Between a chiller's steel side wall and the instrument cabinet beside it there is a 23 mm gap, crossed by two air ducts and a pair of coolant hoses. This part closes the gap round them against fingers, dust and splashes. From the bench and the chiller's front, the ducts lie 160 to 370 mm back and 245 to 435 mm up; the hoses' bush lies 401 to 459 mm back and 262 to 288 mm up. The chiller's wall is flat from 10 to 605 mm back and from 42 to 494 mm up. A flush earth stud, 4 mm thick, is pressed into it from outside, 440 mm back and 110 mm up. The cabinet's wall is flat from 105 mm up, and below that it curves away from the chiller at a radius of 60 mm. Its window, 52 to 680 mm back and 240 to 614 mm up, is set 1.5 mm deep. The compressor's shake must not pass to the cabinet. There is no other load, and 40 a year are wanted.

Shake decides the width. The ring is fixed to the chiller only and is 22.5 mm wide, so it stops 0.5 mm short of the cabinet's flat steel and 2 mm short of its window. Those slits are too narrow for a finger, and nothing touches.

I make it from 1.2 mm DC01, which welds readily to the chiller's steel wall. One laser-cut strip is rolled to a rounded rectangle, 551 × 358 mm outside with 35 mm corners. Its two ends meet at a 0.5 mm seam in the middle of the lower side, out of sight, where they are welded. A pressed or moulded ring would need a tool that 40 a year cannot pay for.

The ring runs from 14 to 565 mm back and from 130 to 488 mm up. It therefore stays on the flat of the chiller's wall and encloses ducts and hoses with room to spare.

The cabinet's curve and the earth stud set the height of its lower side. At 72 mm up the chiller's wall is flat, but the cabinet's has curved back by 10 mm, and the slit would be over 8 mm wide at its narrowest, which lets in a fingertip, dust and splashes. At 110 mm the ring would lie on the stud. At 130 mm it has the flat of both walls and lies 20 mm above the middle of the stud, which must stay free to be pressed in. It still clears the ducts by over 110 mm.

The part in CadQuery (millimetres):

```python
"""Collar."""

import cadquery as cq

HALF = 520
SEAM = 0.5
MODULE_AT = (-792, 100, 0)
MODULE_HALF = 249
MODULE_SKIN = 1.2
COLLAR_Y, COLLAR_Z, COLLAR_R = (14, 565), (130, 488), 35  # its lower side lies above the cabinet's curve and the earth stud


def mid(span):
    return (span[0] + span[1]) / 2


def size(span):
    return span[1] - span[0]


def sleeve(ys, zs, r, start):
    """A strip rolled to a ring and welded at its seam; it reaches from the chiller's wall to 0.5 mm short of the cabinet."""
    length = -HALF - MODULE_AT[0] - MODULE_HALF - SEAM
    section = cq.Workplane("YZ", origin=(start, mid(ys), mid(zs)))
    inside = (
        section.rect(size(ys) - 2 * MODULE_SKIN, size(zs) - 2 * MODULE_SKIN)
        .extrude(length)
        .edges("|X")
        .fillet(r - MODULE_SKIN)
    )
    seam = section.center(0, -size(zs) / 2).rect(SEAM, 4 * MODULE_SKIN).extrude(length)
    return (
        section.rect(size(ys), size(zs))
        .extrude(length)
        .edges("|X")
        .fillet(r)
        .cut(inside)
        .cut(seam)
    )


def make_collar():
    return sleeve(COLLAR_Y, COLLAR_Z, COLLAR_R, MODULE_HALF)


result = make_collar()
```
